The filler cap of a spray tank seals on this part, and it must stay in the cap when the cap is off.
- Inside the cap, above its thread, is a round recess 80.4 mm in diameter and 4.5 mm deep with a flat top. The thread below it is narrower.
- The filler's lip is a flat ring from 66 to 77 mm in diameter.
- A strainer's rim, 65.6 mm across, lies 0.5 mm below the lip and is lifted out through the same mouth.
- The cap is tightened by hand, often with gloves.
- Liquid sloshes against it, with almost no pressure.
- Water-based farm chemicals and sun. It is replaced when worn.
- 200 a year, plus spares.

Hand torque on a lip this wide gives little pressure, so the ring has to be soft. EPDM suits water-based chemicals and weather. A flat ring can be laser cut from 2 mm sheet, and spares need no mould.

I make it 81 mm outside, 0.6 mm more than the recess. It has to be sprung in past the thread and then holds itself without glue, so a worn one can be pulled out by hand.

The inside is cut to 66 mm, the size of the lip's inner edge, so it covers the full 5.5 mm of the lip's width. In the recess the bore closes by about 0.6 mm, to 65.4 mm, and reaches slightly over the strainer's rim. The rim lies 0.5 mm below the lip, more than the 0.3 mm squeeze, so the ring doesn't touch the strainer or stick to it. A squeeze of 0.3 mm, or 15%, is enough for a splash seal.

CAD program (CadQuery, mm):

```python
"""Filler gasket."""

import cadquery as cq

FILLER_D = 80
FILLER_MOUTH = 62
STRAINER_LEDGE = 2
GASKET_T = 2
GASKET_OVER = 1

outer = FILLER_D + GASKET_OVER
inner = FILLER_MOUTH + 2 * STRAINER_LEDGE
height = GASKET_T

result = cq.Workplane("XY").circle(outer / 2).circle(inner / 2).extrude(height)
```
